A spraying drone's 50-litre plastic tank rests at four places on two 22 mm cross rails, and this part is the seat at each place and the upper half of the clamp round the rail; a fifth one only closes the clamp from which a radar hangs, so 1,000 are needed a year. From the rail's axis, inward and up: the tank's flat floor lies 17 mm up, its lower edge is rounded to 24 mm about a point 21.2 mm in and 41 mm up, and an M5 insert in the floor, with a flange 22 mm across and 2 mm thick, is 40 mm in; the lower clamp half sends M5 screws up at 17 mm on both sides of the rail. Each seat carries up to 280 N downward, in wet chemicals.

A soft plastic tank should lie on its shape and not hang on its screws. The top of the bracket is therefore hollowed to the tank's 24 mm edge radius, and stands 10 mm up that edge to keep the tank from sliding outward.

A 7 mm tongue reaches in under the floor for the M5 screw. Its top is 15 mm above the rail's axis, 2 mm below the tank, which is the thickness of the insert's flange. Even if the whole 280 N came on the screw, 14 mm from the tongue's root, 38 mm of width would see only 13 N/mm².

Below is a half-round seat for the rail, cut off 0.5 mm short of the rail's middle so that the screws can draw the clamp tight. They find their threads in the bracket itself.

The profile is constant over 38 mm, so it is milled from 6061 plate and then drilled and tapped in a jig. Last it is anodised, because the chemicals would pit bare aluminium.

The model, in CadQuery:

```python
"""Tank bracket. The upper half of a clamp on the cross rail. The tank's rounded edge lies in its cradle, and is screwed down to its tongue."""

import math
import cadquery as cq

CLEAR = {3: 3.4, 4: 4.5, 5: 5.5, 6: 6.6}

CLAMP_GAP = 1  # what the screws can draw up
RAIL_D = 22
RAIL_Z = 361
CROSS_Y = 298
CROSS_RISE = 28  # cross rail over side rail
CLAMP_W = 46
CLAMP_BACK = 15
CLAMP_SCREW = 17
BRACKET_REACH = 40
BRACKET_T = 7
BRACKET_L = 38
BRACKET_CORNER = 4.5  # inside
CRADLE_H = 10  # up the tank's rounded edge
CROSS_Z = RAIL_Z + CROSS_RISE
TANK_Z = 406
TANK_EDGE = 24  # radius
TANK_LEVELS = [(TANK_Z, 298), (502, 310)]

(z0, nose), (z1, belt) = TANK_LEVELS
edge = CROSS_Y - nose + TANK_EDGE * math.tan(math.atan2(z1 - z0, belt - nose) / 2)
floor = TANK_Z - CROSS_Z
top = floor + CRADLE_H

# corners (x, z, radius), from the cradle's upper end round to its floor
cradle_back = [(-2, top, 1), (-8, CLAMP_BACK, BRACKET_CORNER)]
clamp = [
    (-CLAMP_W / 2, CLAMP_BACK - 3, 2),
    (-CLAMP_W / 2, CLAMP_GAP / 2, 1),
    (CLAMP_W / 2, CLAMP_GAP / 2, 1),
    (CLAMP_W / 2, CLAMP_BACK - BRACKET_T, BRACKET_CORNER),
]
tongue = [
    (BRACKET_REACH + 9, CLAMP_BACK - BRACKET_T, 1),
    (BRACKET_REACH + 9, CLAMP_BACK, 1),
    (edge + 5, CLAMP_BACK, BRACKET_CORNER),
    (edge + 1, floor, 0),
]
corners = cradle_back + clamp + tongue

# the cradle's arc, from its floor up to the top
sweep = math.acos((TANK_EDGE - CRADLE_H) / TANK_EDGE)
arc_middle, arc_end = [
    (edge - TANK_EDGE * math.sin(a), floor + TANK_EDGE * (1 - math.cos(a)))
    for a in (sweep / 2, sweep)
]

bracket = (
    cq.Workplane("XZ", origin=(0, BRACKET_L / 2, 0))
    .moveTo(edge, floor)
    .threePointArc(arc_middle, arc_end)
    .polyline([(x, z) for x, z, _ in corners], includeCurrent=True)
    .close()
    .extrude(BRACKET_L)
)
for x, z, radius in corners:
    if radius:
        bracket = bracket.edges(cq.selectors.NearestToPointSelector((x, 0, z))).fillet(radius)

rail = cq.Workplane("XZ", origin=(0, BRACKET_L / 2, 0)).circle(RAIL_D / 2).extrude(BRACKET_L)
bracket = bracket.cut(rail)

# tapped M5 for the clamp screws, and a clearance hole in the tongue
above = cq.Workplane("XY", origin=(0, 0, top))
bracket = (
    bracket.copyWorkplane(above)
    .pushPoints([(CLAMP_SCREW, 0), (-CLAMP_SCREW, 0)])
    .hole(5)
    .copyWorkplane(above)
    .pushPoints([(BRACKET_REACH, 0)])
    .hole(CLEAR[5])
)

result = bracket
```
